- **Purpose:** outer segment of a prosthetic finger, worn in plain view. 480 a year.
- **Datum:** middle joint axis; x to the fingertip, z to the back.
- **Metal tang that carries it:** 7.5 mm wide, z −4.2 to 0, ends at x 17, with an M2 thread at x 13 open to the palm side.
- **First segment's nose:** rounded about the joint axis with 6.9 mm radius; it turns through about 100°.
- **Also inside:** a spring leg, in a lane 5 mm wide, runs just above the tang to about x 10; a link 1.5 mm thick swings below the axis.
- **Rubber pad:** bonded under and round the tip, on a seat through x 22, z −3 that falls 17° toward the tip. Two pegs, 2.4 mm across and 1.4 mm high, at 6 and 12 mm along it.
- **Load:** 50 N on the pad at x 30.
- **Reach:** fingertip with pad at x 40.

Appearance and grip are this part's work, while the metal tang takes the joint loads. Sintered PA12 suits that: it forms the tapered body, the round socket and the narrow pockets in one go, without moulds.

The body is 14 mm wide at the joint and bends down toward the tip, as a relaxed finger does. Its rear is hollowed to 7.3 mm radius, which leaves a 0.4 mm gap round the nose through the whole bend. Sintered PA12 needs about 0.8 mm for a sound edge. With a start at x 3.4 and a 9.4 mm cross hole, the socket's rim would thin to 0.5 mm on the back and to under 0.2 mm at the sides. So the body starts at x 4.6 and the cross hole is 11.4 mm, which leaves about 0.8 mm at the thinnest place; in return, 1.2 mm more of the nose shows on the back. Slots below the axis let the link swing.

The tang slides into a close pocket with 0.15 mm at each side. One countersunk M2 screw from the palm side holds it, its head sunk in 2.5 mm of nylon. The pocket's roof clears the tang by 0.2 mm, so a 50 N push at x 30 hangs on the screw first. With the tang's front bearing at about x 15, the screw pulls with roughly 50 × 15 / 2 = 375 N and the tang presses with 425 N. Over 12 mm² under the head and 7.5 × 2 mm at the tang, that is about 30 MPa on nylon that yields near 45 MPa: it holds, but with no great margin. If the nylon gives, the end rocks until the roof meets the tang and shares the load.

The pad's seat has two peg holes, so the glued pad can't land askew.

The part in FreeCAD (millimetres):

```python
"""Finger end."""

import math
import FreeCAD as App
import Part
from FreeCAD import Vector

GAP = 0.4
NOSE_R = 6.9
FINGER_FULLNESS = 2.8
TONGUE_WIDTH = 7.5
LINK_SLOT = 1.7
TANG_END, TANG_LOW, TANG_TOP, TIP_SCREW = 17, -4.2, 0, (13, -6.7)
SPRING_ROOM = 5
SPRING_WIRE = 0.5
SPRING_R = 2.5
SPRING_LEG = 9
SPRING_SLOPE = 12
END_ROWS = [(4.6, 7, -7, 7), (12, 6.9, -6.9, 6.9), (20, 6.7, -7, 6.4), (27, 6.4, -8.6, 3.9), (33, 6, -10, 1.2)]
END_TIP, END_PAD, PAD_CAP = 7, ((22, 0, -3), 17), 15.6  # the pad's rear edge and slope, and where it wraps the tip
PEG, PEG_HEIGHT = 2.4, 1.4  # locate the bonded rubber pads
END_PEGS = [(6, 0), (12, 0)]
SUNK_HEAD = (4.48, 1.24)  # ISO 10642 M2


def polar(radius, angle, centre=(0, 0)):
    return centre[0] + radius * math.cos(math.radians(angle)), centre[1] + radius * math.sin(math.radians(angle))


def contour(*corners):
    """The face inside corners (x, z) or (x, z, fillet radius), listed anticlockwise."""
    runs = []
    for before, corner, after in zip(corners[-1:] + corners[:-1], corners, corners[1:] + corners[:1]):
        point = Vector(corner[0], 0, corner[1])
        if len(corner) == 2:
            runs.append([point])
            continue
        r = corner[2]
        back = (Vector(before[0], 0, before[1]) - point).normalize()
        ahead = (Vector(after[0], 0, after[1]) - point).normalize()
        half = back.getAngle(ahead) / 2
        middle = (back + ahead).normalize() * (r / math.sin(half) - r)
        runs.append([point + back * (r / math.tan(half)), point + middle, point + ahead * (r / math.tan(half))])
    edges = []
    for run, following in zip(runs, runs[1:] + runs[:1]):
        if len(run) == 3:
            edges.append(Part.Arc(*run).toShape())
        edges.append(Part.LineSegment(run[-1], following[0]).toShape())
    return Part.Face(Part.Wire(edges))


def cross_hole(d, x=0, z=0, half=30):
    return Part.makeCylinder(d / 2, 2 * half, Vector(x, -half, z), Vector(0, 1, 0))


def across(face, width):
    """A side profile (x, z) extruded to a width along Y."""
    return face.translated(Vector(0, -width / 2, 0)).extrude(Vector(0, width, 0))


def turned(*profile):
    """A body of revolution about Z from its outline (diameter, z)."""
    points = [Vector(d / 2, 0, z) for d, z in profile]
    return Part.Face(Part.makePolygon(points + points[:1])).revolve(Vector(0, 0, 0), Vector(0, 0, 1), 360)


def even(rows, count):
    """Rows at even steps, on curves that pass through the given ones and never overshoot them."""
    steps = [math.hypot(b[0] - a[0], max(abs(v - u) for u, v in zip(a[1:4], b[1:4]))) for a, b in zip(rows, rows[1:])]
    rates = [[(v - u) / h for u, v in zip(a, b)] for a, b, h in zip(rows, rows[1:], steps)]
    slopes = [rates[0], *([2 * p * q / (p + q) if p * q > 0 else 0 for p, q in zip(a, b)] for a, b in zip(rates, rates[1:])), rates[-1]]
    out = []
    for i in range(count):
        s, k = i * sum(steps) / (count - 1), 0
        while k < len(steps) - 1 and s > steps[k]:
            s, k = s - steps[k], k + 1
        t, h = s / steps[k], steps[k]
        out.append([(1 + 2 * t) * (1 - t) ** 2 * a + t * (1 - t) ** 2 * h * p + t * t * (3 - 2 * t) * b + t * t * (t - 1) * h * q
                    for a, b, p, q in zip(rows[k], rows[k + 1], slopes[k], slopes[k + 1])])
    return out


def oval(angle, fullness):
    """A point of the unit superellipse."""
    c, s = polar(1, angle)
    size = (abs(c) ** fullness + abs(s) ** fullness) ** (1 / fullness)
    return c / size, s / size


def skin(rings):
    """A smooth solid through rings of points that stand across X."""
    wires = []
    for ring in rings:
        curve = Part.BSplineCurve()
        curve.interpolate(Points=ring, PeriodicFlag=True, Parameters=[float(k) for k in range(len(ring) + 1)])
        wires.append(Part.Wire([curve.toShape()]))
    return Part.makeLoft(wires, True, False, False, 8)


def limb(rows, fullness, end):
    """A digit lofted through rows. end: (depth, fullness in plan, fullness from the side) of a round end beyond the row."""
    def cap(row, inner, depth, plan, side):
        x, half, low, high = row
        drift = (low + high - inner[2] - inner[3]) / 2 / abs(x - inner[0])
        for angle in range(12, 85, 12):
            s, tall = oval(90 - angle, side)
            middle, reach = (low + high) / 2 + drift * depth * s, (high - low) / 2 * tall
            yield x + depth * s, half * (1 - s ** plan) ** (1 / plan), middle - reach, middle + reach

    rows = [*rows, *cap(rows[-1], rows[-2], *end)]
    outline = [oval(angle, fullness) for angle in range(-75, 285, 15)]
    return skin([[Vector(x, half * c, (low + high + (high - low) * s) / 2) for c, s in outline] for x, half, low, high in even(rows, 36)])


def pegs(seat, places, room=0):
    """Pegs that stand on a pad's back; with room, their holes."""
    peg = turned((0, -0.3), (PEG + room, -0.3), (PEG + room, 0), (PEG + room - 0.3, PEG_HEIGHT + room), (0, PEG_HEIGHT + room))
    return [peg.translated(Vector(x, y, 0)).transformed(seat.toMatrix()) for x, y in places]


END_SEAT = App.Placement(Vector(*END_PAD[0]), App.Rotation(Vector(0, 1, 0), END_PAD[1]))


def joint_ball(radius):
    """The finger's section revolved about the middle axle."""
    points = [Vector(*oval(angle, FINGER_FULLNESS), 0) * radius for angle in range(90, 271, 15)]
    curve = Part.BSplineCurve()
    curve.interpolate(Points=points, InitialTangent=Vector(-1, 0, 0), FinalTangent=Vector(1, 0, 0))
    profile = Part.Wire([curve.toShape(), Part.LineSegment(points[-1], points[0]).toShape()])
    return Part.Face(profile).revolve(Vector(0, 0, 0), Vector(0, 1, 0), 360)


def spring_leg_top(distance):
    """A point on the upper side of a spring leg, at a distance ahead of the coil."""
    return polar(distance, -SPRING_SLOPE, polar(SPRING_R + SPRING_WIRE / 2, 90 - SPRING_SLOPE))


def end_body():
    return limb(END_ROWS, FINGER_FULLNESS - 0.2, end=(END_TIP, 2.3, 2.2))


def tip_zone():
    """The pad lies under the fingertip and wraps round its end."""
    return across(contour((-7, -15), (30, -15), (30, 15), (PAD_CAP, 15), (PAD_CAP, 0, 1), (2, 0, 5)), 30)


def countersunk_hole(radius, head_radius, depth, place):
    """A hole that runs up from a 90 degree countersink, with room for the head below it."""
    hole = Part.makeCylinder(radius, depth, place)
    sink = Part.makeCone(head_radius, 0, head_radius, place)
    head = Part.makeCylinder(head_radius, depth, place, Vector(0, 0, -1))
    return hole.fuse([sink, head])


def make_finger_end():
    end = end_body()
    end = end.cut([joint_ball(NOSE_R + GAP), cross_hole(11.4)])  # socket over the first segment's nose; the hole takes away the rim's thin sides
    end = end.cut(across(contour((0, 0), (0, -12), polar(18, -38)), 20))
    end = end.cut(across(contour((0, 0), (0, -12), polar(18, -35)), LINK_SLOT + 2 * GAP))  # for the coupling link's knee in a fist
    # sockets for the tip frame's tang and the spring's leg
    end = end.cut(across(contour((0, -8), (7.4, -8), (7.4, TANG_LOW), (TANG_END + 0.3, TANG_LOW), (TANG_END + 0.3, TANG_TOP + 0.2), (0, TANG_TOP + 0.2)), TONGUE_WIDTH + 0.3))
    end = end.cut(across(contour((0, 0), (SPRING_LEG + 1.6, 0), spring_leg_top(SPRING_LEG + 1), spring_leg_top(0)), SPRING_ROOM + 0.4))
    end = end.cut(countersunk_hole(1.1, SUNK_HEAD[0] / 2, 3, Vector(TIP_SCREW[0], 0, TIP_SCREW[1])))
    end = end.cut([tip_zone().transformed(END_SEAT.toMatrix()), *pegs(END_SEAT, END_PEGS, 0.1)])
    return end.removeSplitter()


result = make_finger_end()
Part.show(result)
```
